- Purpose: the structural core of a walking robot's shin. It holds the ankle's servo and ties it to the knee.
- Datum: the ankle axis, which is z. x runs up along the servo toward its tail, leaning 30° forward; y is square to it, to the back.
- Servo: flat tail at x = 30, 31 × 27 mm, with a ridge 13 × 4 × 0.8 mm and two M2 nuts at y = ±4. Its case reaches y = ±15.5.
- Knee: two arms, one each side, lie on the planes z = ±17. Each has M2 bolts at (43.7, 3.7) and (36.4, 5.7), with a 3 mm tapered seat midway. The thigh's servo turns about (45.9, 26.5). Its nose stays within 16 mm of that axis; its tail, 30 mm out, swings from upright over the back to 30° below level, with the shin upright.
- Front cover: two M2 bolts, horizontal with the shin upright, pass (36.7, −7.7) at z = ±19.2. The cover's parts bear there from the front. Its sides stand at least 22.3 mm from the middle plane, and its front band ends at (37.7, −16.9).
- Peak torque: 1.07 N m from the knee, through arms 22.6 mm long; 0.78 N m at the ankle.
- The same piece should serve both legs: 6,000 a year.

To serve both legs the frame is symmetric about its middle plane, and that is also where the mould parts.

Nothing but the two arms holds the frame to the knee, so its peak comes in as a moment at their feet: 1.07 N m / 2 = 0.535 N m each. On bolts 7.6 mm apart that is 70 N across each bolt. A beam 34 mm wide takes both arms, with brass inserts at its ends and a 3 mm spigot between each pair. The spigot takes the direct force, but not the moment, as it stands midway between the bolts. Their clamp must hold that: 350 N each at a friction of 0.2, or about 0.15 N m of tightening. If it slips, the arm turns some 2° in its 2.3 mm holes before the shanks bear, at 70 N / 2.07 mm² = 34 MPa, which steel carries easily. So the bolts are tightened again when the knee gains play. The beam's bosses are cored beyond the inserts. It stands on a 3 mm plate that lies on the servo's tail.

The tail's seat is formed by a slide, so it is flat and without draft, and has a groove for the ridge. The beam stands right above the tail bolts, so a channel about 5 mm wide through it, formed by a second slide, lets their heads and the screwdriver in. It parts the beam into two posts, 14.5 mm wide and 4.6 mm thick at the foot, which only the plate joins. Each carries its own arm: 535 N mm / (14.5 × 4.6² / 6) mm³ is about 10 MPa, where moist glass-filled nylon bears about 100.

A 2 mm front wall covers the servo with 0.3 mm to spare. The front cover's bolt holes are slots open to the sides, which the mould's halves form without further slides.

Glass-filled nylon suits the load.

The part in CadQuery (millimetres):

```python
"""Shin frame. Carries the ankle pitch module and the knee arms; its front shows below the shin front. In that module's frame."""

import math
import cadquery as cq

DRAFT = 0.6
ROOM = 0.3
LEAN = math.tan(math.radians(DRAFT))
CLEAR_D = 2.3
INSERT_D = 3
INSERT_DEPTH = 5
INSERT_BOSS_D = 6.2
SPIGOT_D, SPIGOT_H, TAPER, TAPER_PLAY = 3, 1.2, 10, 0.04  # tapered spigots and ridges take the direct shear off the screws, but a spigot midway between two screws takes no moment
CASE_R = 15.5
CASE_TAIL = 30
CASE_HALF = 13.5
TAIL_PITCH, RIDGE_L, RIDGE_W, RIDGE_H, RIDGE_ROOM = 8, 13, 4, 0.8, 0.1  # every module stands on its whole flat tail, by two bolts and a ridge


def polar(r, angle, centre=(0, 0)):
    return centre[0] + r * math.cos(math.radians(angle)), centre[1] + r * math.sin(math.radians(angle))


TAIL_HOLES = [(-TAIL_PITCH / 2, 0), (TAIL_PITCH / 2, 0)]
ARM_FACE = 17
ARM_REACH = 22.6
ARM_PITCH = 7.6
LEG_HALF = 21.8
KNEE_Z = 77
ANKLE_Z = 24
SHIN_TILT = 30
KNEE_ARM_TILT = 45
SHIN_FRONT = -33.5
SHIN_BAND = (24.2, 49.2)
SHIN_BOSS_X, SHIN_BOSS_Z, APRON_Y, APRON_T, LUG_T, FRAME_T = 19.2, 28, -26.5, 1.5, 2.2, 3
FAR = 300


def beyond(a, b, by):
    """The point on the line from a to b that lies that far past b."""
    length = math.dist(a, b)
    return tuple(q + (q - p) * by / length for p, q in zip(a, b))


def two_way(corners, half):
    """A convex profile drafted both ways from its parting plane."""
    return cq.Workplane("XY").polyline(corners).close().extrude(half, both=True, taper=DRAFT)


ARM_HOLES = [(ARM_REACH, -ARM_PITCH / 2), (ARM_REACH, ARM_PITCH / 2)]


def arm_holes(angle, centre=(0, 0)):
    """Where the screws of a joint arm lie when it points at that angle."""
    return [polar(y, angle + 90, polar(x, angle, centre)) for x, y in ARM_HOLES]


def in_shin(y, z):
    """A place in the shin, from the ankle axis, in the frame of the tilted ankle pitch module."""
    sin, cos = math.sin(math.radians(SHIN_TILT)), math.cos(math.radians(SHIN_TILT))
    return z * cos - y * sin, y * cos + z * sin


KNEE_UP = KNEE_Z - ANKLE_Z
KNEE_ARM_HOLES = [in_shin(*hole) for hole in arm_holes(-90 - KNEE_ARM_TILT, (0, KNEE_UP))]
LUG_Y, SHIN_HALF, SHIN_CHANNEL = APRON_Y + APRON_T, LEG_HALF - 0.1, 5.4

face, inside, top = -CASE_R - ROOM - 2, -CASE_R - ROOM, CASE_TAIL + FRAME_T
(x0, y0), (x1, y1) = sorted(KNEE_ARM_HOLES)

# The front, its upper lip, and the web that joins it to the tail plate
lip = in_shin(SHIN_FRONT + 1.9, SHIN_BAND[0] - 0.4)
frame = two_way([(1, inside), (2, face), (top - 1, face), (top - 1, inside)], SHIN_HALF)
frame = frame.union(two_way([(CASE_TAIL + 1, face), (36.4, face), lip, beyond(lip, (top, inside), 2)], SHIN_HALF))
frame = frame.union(two_way([(CASE_TAIL, face + 0.5), (top, face + 0.5), (top, -7), (CASE_TAIL, -7)], SHIN_HALF))

# The lug for the shin front's screws
lug = [(LUG_Y, 21), (LUG_Y + LUG_T, 22.3), (LUG_Y + LUG_T, SHIN_BOSS_Z + 3.5), (LUG_Y, SHIN_BOSS_Z + 3.5)]
frame = frame.union(two_way([in_shin(y, z) for y, z in lug], SHIN_HALF))

# The tail plate, and the knee arms' foot with its insert bosses
frame = frame.union(two_way([(CASE_TAIL, -8), (top, -8), (top, CASE_R - 2), (CASE_TAIL, CASE_R - 2)], ARM_FACE))
low, high = (x1 + 1.2, y1 - 2.4), (x1 + 2, y1 + 1.8)
frame = frame.union(
    two_way(
        [beyond(low, (top, y0 - 1.4), 1.5), low, (x1 + 2.6, y1 - 0.6), high, beyond(high, (top, y0 + 3.2), 1.5)],
        ARM_FACE,
    )
)
frame = frame.union(
    cq.Workplane("XY")
    .pushPoints(KNEE_ARM_HOLES)
    .circle((INSERT_BOSS_D + 0.2) / 2)
    .extrude(ARM_FACE, both=True, taper=DRAFT)
)

# The flat on which the module's tail stands
frame = frame.union(
    cq.Workplane("XY")
    .box(1, CASE_R - 2.5 + 14, 2 * CASE_HALF, centered=(False, False, True))
    .translate((CASE_TAIL, -14, 0))
)

# The groove is deeper than the ridge, so that the flat faces bear
flank = [(y, (RIDGE_W + TAPER_PLAY) / 2 + y * LEAN) for y in (-(RIDGE_L + TAPER_PLAY) / 2, (RIDGE_L + TAPER_PLAY) / 2)]
frame = frame.cut(
    cq.Workplane("YZ", origin=(CASE_TAIL - ROOM, 0, 0))
    .polyline([*flank, *[(y, -z) for y, z in reversed(flank)]])
    .close()
    .extrude(ROOM + RIDGE_H + RIDGE_ROOM, taper=TAPER)
)

# The driver's way in to the tail screws
frame = frame.cut(
    cq.Workplane("YZ", origin=(FAR / 5, 0, 0)).rect(24, SHIN_CHANNEL).extrude(top - FAR / 5, taper=DRAFT)
)
frame = frame.cut(
    cq.Workplane("YZ", origin=(CASE_TAIL - 1, 0, 0)).pushPoints(TAIL_HOLES).circle(CLEAR_D / 2).extrude(FRAME_T + 2)
)

slot = [in_shin(LUG_Y + y, SHIN_BOSS_Z + z * CLEAR_D / 2) for y, z in ((-1, -1), (4, -1), (4, 1), (-1, 1))]
for way in (-1, 1):
    # The holes for a joint arm's two inserts, and the spigot between them
    arm_face = cq.Workplane("XY", origin=(0, 0, way * ARM_FACE))
    frame = frame.union(
        arm_face.center((x0 + x1) / 2, (y0 + y1) / 2).circle(SPIGOT_D / 2).extrude(way * SPIGOT_H, taper=TAPER)
    )
    frame = frame.cut(arm_face.pushPoints(KNEE_ARM_HOLES).circle(INSERT_D / 2).extrude(-way * INSERT_DEPTH))
    frame = frame.cut(
        cq.Workplane("XY", origin=(0, 0, way * (ARM_FACE - INSERT_DEPTH)))
        .pushPoints(KNEE_ARM_HOLES)
        .circle((INSERT_D - 0.3) / 2)
        .extrude(-way * INSERT_DEPTH, taper=1)
    )
    frame = frame.cut(
        cq.Workplane("XY", origin=(0, 0, way * (SHIN_BOSS_X - CLEAR_D / 2))).polyline(slot).close().extrude(way * FAR)
    )

result = frame
```
